The greased tilt gear of a water monitor needs a case on a 68 mm pad, and the datum is the tilt axis in the pad's plane. The pad has M8 threads 77 and 97 mm down and 6 mm dowels 87 mm down, all 24 mm to each side, with room to 111 mm down; a 78 mm worm wheel sits 26 mm left, its worm 48 mm below in two 12 x 32 x 10 mm bearings, 25 mm either side of the mesh, driven by a gearmotor (32 mm pilot, M4 screws 42 mm apart) 46 mm behind. A 55 x 68 x 8 mm seal closes the pad's side, and a 100 mm cap with an 80 mm spigot closes the left, 52 mm out, with four M5 screws on a 45 mm radius, 55 degrees from the vertical; two M6 stop screws at 44 mm radius, whose heads stop the tilting hub, 60 mm thick, at 30 degrees down and 90 up, an M4 aerial on top and a 6 mm stop pin below, 9 mm left, also fit here. The water pulls left with 3.1 kN at the axis, and the worm thrusts with 1.1 kN; 40 a year.

Wheel, worm and foot must lie true to each other, so I mill the case from one block of 6061, working from five sides; at 40 a year that spares a casting pattern. An 80 mm chamber, 41 mm deep, takes the wheel from the left and leaves an 11 mm floor for the seal. The worm's bore is 32.015 mm for its first 71 mm, so the near bearing slides in, and 31.99 mm at its end, where the far one is pressed. The foot is 18 mm thick and narrows to 68 mm at its end. At the upper screws 3.1 kN x 77 mm = 240 N m bends it, and on the 66 mm of width left beside the two 9 mm holes that makes about 70 MPa, a quarter of the alloy's yield. Dowels set its place, so the screws needn't locate it. The pin and the aerial have their own holes. Only 10.1 mm of metal covers the worm's bore at the lower stop screw. A tap drill that runs three pitches past 8.5 mm of thread would go 11.5 mm deep and break 1.4 mm into the bore. So I mill both stop screws' holes flat-bottomed, 9.5 mm deep, and mill their threads too: that leaves 0.6 mm over the bore, which keeps the grease in and the water out. The screws must be M6 x 8, as a longer one could press through.

The model, in build123d:

```python
"""Tilt housing. Its foot is bolted and dowelled to the pad; its floor, toward the hub, holds the lip seal.

The origin is on the tilt axis in the housing's left face, 52 mm left of the pad's plane; x points down, y forward and z to the right.
"""

import math
from build123d import *

HUG = 0.02
EASE = 0.015
LIP_SEAT = 68
LIP_W = 8
LIP_HOLE = 58
THRUST = (50, 80, 16)
WORM_RACE = (12, 32, 10)
DOWEL_D = 6
DOWEL_L = 16
STOP_R = 44
STOP_THREAD, STOP_HOLE = 8.5, 9.5  # for M6 x 8 screws; 10.1 of metal covers the worm's bore at the lower one
CASE_D = 100
CHAMBER_D = THRUST[1] - HUG
CASE_FACE = 46
CASE_BACK = 42
TIE_R, TIE_ANGLE = 45, 55
TIES = [(sx * TIE_R * math.cos(math.radians(TIE_ANGLE)), sy * TIE_R * math.sin(math.radians(TIE_ANGLE))) for sx in (1, -1) for sy in (1, -1)]
MODULE = 2
GEAR_TEETH = 36
WORM_D = 24
CENTRES = (MODULE * GEAR_TEETH + WORM_D) / 2
WORM_SPAN = 25
MOTOR_SCREW = 21
WORM_BLOCK = CENTRES + 21
WORM_SEAT, WORM_BORE, WORM_END = WORM_RACE[1] - 0.01, WORM_RACE[1] + EASE, WORM_SPAN + WORM_RACE[2]  # M7 for the far bearing, H7 from there to the mouth
TILT_RANGE = (-30, 90)
BASE_Z = 105
BEND_Z = 110
BEND_R = 34
LOOP_R = 36
TILT_Z = BEND_Z + BEND_R + 2 * LOOP_R
PAD_X = -35
PAD_Z = 129
PAD_D = 68
PAD_FOOT = 18
PAD_SCREWS, PAD_DOWELS = [(sy * 24, PAD_Z + dz) for sy in (1, -1) for dz in (-10, 10)], [(sy * 24, PAD_Z) for sy in (1, -1)]
TILT_CASE_H, TILT_FLOOR, TILT_FOOT = 52, 11, TILT_Z - BASE_Z - 0.5
TILT_CASE_X = PAD_X - TILT_CASE_H
HUB_R = 30
AERIAL_X, AERIAL_R = PAD_X - 6, 54
PITCHES = {3: 0.5, 4: 0.7, 5: 0.8, 6: 1, 8: 1.25, 10: 1.5, 12: 1.75}
TAP_DRILLS = {3: 2.5, 4: 3.3, 5: 4.2, 6: 5, 8: 6.8, 10: 8.5, 12: 10.2}
CUT = Mode.SUBTRACT
X = Vector(1, 0, 0)
Z = Vector(0, 0, 1)


def polar(r, angle, centre=(0, 0)):
    return centre[0] + r * math.cos(math.radians(angle)), centre[1] + r * math.sin(math.radians(angle))


def rod(d, z0, z1, at=((0, 0),), on=Plane.XY, mode=Mode.ADD):
    """Round bosses, or holes, from z0 to z1 along the plane's normal."""
    with Locations(*[on.location * Pos(x, y, (z0 + z1) / 2) for x, y in at]):
        Cylinder(d / 2, abs(z1 - z0), mode=mode)


def block(xs, ys, zs, radius=0, mode=Mode.ADD):
    with BuildSketch(Plane.XY.offset(min(zs))) as plan:
        with Locations((sum(xs) / 2, sum(ys) / 2)):
            RectangleRounded(abs(xs[1] - xs[0]), abs(ys[1] - ys[0]), radius) if radius else Rectangle(abs(xs[1] - xs[0]), abs(ys[1] - ys[0]))
    extrude(plan.sketch, abs(zs[1] - zs[0]), mode=mode)


def drilled_depth(size, depth):
    return depth + 3 * PITCHES[size]


def tapped(size, depth, at, on):
    """Threads that go into the plane, against its normal; the tap drill runs three pitches deeper."""
    rod(size, -depth, 0, at, on, CUT)
    rod(TAP_DRILLS[size], -drilled_depth(size, depth), 0, at, on, CUT)


def seat(d, depth, on, at=(0, 0), lead=1):
    """A bore that goes into the plane, against its normal, with a lead-in chamfer."""
    mouth = Plane(on.location * Pos(*at))
    revolve(mouth.location * turned(-depth, [(d, -lead), (d, 0, d + 2 * lead)], lead=0), Axis(mouth.origin, mouth.z_dir), mode=CUT)


def outline(points, radius=0):
    with BuildSketch() as shape:
        with BuildLine():
            Polyline(*points, close=True)
        make_face()
        if radius:
            fillet(shape.vertices(), radius)
    face = shape.sketch.face()
    return face if face.normal_at().Z > 0 else -face


def tangents(circles):
    """For a band round circles (centre, radius), counter-clockwise: the direction of its normal as it leaves each."""
    pairs = zip(circles, circles[1:] + circles[:1])
    return [math.degrees(math.atan2(b[1] - a[1], b[0] - a[0]) - math.acos((ra - rb) / math.dist(a, b))) for (a, ra), (b, rb) in pairs]


def band(circles, grow=0):
    """The face inside a band round circles."""
    angles = tangents(circles)
    with BuildSketch() as shape:
        with BuildLine():
            for k, (centre, r) in enumerate(circles):
                after, after_r = circles[(k + 1) % len(circles)]
                CenterArc(centre, r + grow, angles[k - 1], (angles[k] - angles[k - 1]) % 360)
                Line(polar(r + grow, angles[k], centre), polar(after_r + grow, angles[k], after))
        make_face()
    return shape.sketch.face()


def turned(start, outside, inside=(), lead=0.5):
    """Half section about z. outside, inside: (diameter, z where it ends), or (diameter, z, diameter there) for a cone; diameter 0 is solid. lead chamfers both ends."""
    def run(steps, way):
        points, z = [], start
        for d, end, *cone in steps:
            points += [(d / 2, z), ((cone or [d])[0] / 2, end)]
            z = end
        (r0, z0), (r1, z1) = points[0], points[-1]
        if lead and r0 and r0 == points[1][0]:
            points[:1] = [(r0 - way * lead, z0), (r0, z0 + lead)]
        if lead and r1 and r1 == points[-2][0]:
            points[-1:] = [(r1, z1 - lead), (r1 - way * lead, z1)]
        return [p for p, q in zip(points, [None] + points) if p != q]

    return Plane.XZ * outline(run(outside, 1) + run(inside or [(0, outside[-1][1])], -1)[::-1])


def case_outline(tilt=False):
    end = TILT_FOOT if tilt else WORM_BLOCK
    with BuildSketch() as plan:
        Circle(CASE_D / 2)
        with Locations((0, -CASE_FACE)):
            Rectangle(WORM_BLOCK, CASE_FACE + CASE_BACK, align=(Align.MIN, Align.MIN))
        if tilt:
            add(outline([(WORM_BLOCK, -CASE_FACE), (end, -PAD_D / 2), (end, PAD_D / 2), (WORM_BLOCK, CASE_BACK)]))  # the foot
            add(band([((0, 0), CASE_D / 2), ((4 - AERIAL_R, 6), 4), ((4 - AERIAL_R, -6), 4)]))  # the aerial's seat
        fillet(plan.vertices().group_by(Axis.X)[-1], 5)
        fillet([v for v in plan.vertices() if abs(math.hypot(v.X, v.Y) - CASE_D / 2) < 0.01 and v.X > 1], 12)
    return plan.sketch.face()


def worm_bore(z):
    """The worm's far bearing is pressed into the bore's end; its near bearing and its motor's pilot slide in."""
    face = Plane.XZ.offset(CASE_FACE)
    seat(WORM_BORE, CASE_FACE + WORM_SPAN, face, (CENTRES, z))
    rod(WORM_SEAT, -CASE_FACE - WORM_END, 0, [(CENTRES, z)], face, CUT)
    rod(26, -CASE_FACE - WORM_END - 2, 0, [(CENTRES, z)], face, CUT)
    tapped(4, 10, [(CENTRES, z + s * MOTOR_SCREW) for s in (1, -1)], face)


def tilt_stops():
    """Two screw heads on the tilt housing, which the hub's flat top and underside meet: y, and z from the tilt axis."""
    lean = math.degrees(math.asin((HUB_R + CAP_HEADS[6][0] / 2) / STOP_R))
    return [polar(STOP_R, TILT_RANGE[0] - lean), polar(STOP_R, TILT_RANGE[1] + lean)]


def on_case(points, z=TILT_Z):
    """Points (y, z) of the monitor on the tilt housing, whose own x points down and whose own z to the right."""
    return [(z - pz, py) for py, pz in points]


CAP_HEADS = {4: (7, 3), 5: (8.5, 4), 6: (10, 5), 8: (13, 6), 10: (16, 8)}  # head, key

right, left, foot = Plane.XY.offset(TILT_CASE_H), Plane(Plane.XY.origin, x_dir=X, z_dir=-Z), TILT_CASE_H - PAD_FOOT
with BuildPart() as case:
    extrude(case_outline(tilt=True), TILT_CASE_H)
    block((WORM_BLOCK, TILT_Z), (-CASE_D, CASE_D), (0, foot), mode=CUT)
    seat(CHAMBER_D, TILT_CASE_H - TILT_FLOOR, left)
    rod(LIP_HOLE, 0, TILT_CASE_H, mode=CUT)
    seat(LIP_SEAT - HUG, LIP_W, right)
    worm_bore(TILT_CASE_H / 2)
    tapped(5, 11, TIES, left)
    rod(6, -STOP_THREAD, 0, on_case(tilt_stops(), 0), right, CUT)  # milled threads in flat-bottomed holes, which stay clear of the worm's bore
    rod(TAP_DRILLS[6], -STOP_HOLE, 0, on_case(tilt_stops(), 0), right, CUT)
    rod(9, foot, TILT_CASE_H, on_case(PAD_SCREWS), mode=CUT)
    rod(DOWEL_D + 0.02, foot, TILT_CASE_H, on_case(PAD_DOWELS), mode=CUT)
    rod(DOWEL_D - HUG, -DOWEL_L / 2 - 3, 0, on=Plane((TILT_FOOT, 0, -STOP_R - TILT_CASE_X), z_dir=X), mode=CUT)
    tapped(4, 8, [(0, 0)], Plane((-AERIAL_R, 0, AERIAL_X - TILT_CASE_X), z_dir=-X))

result = case.part
```
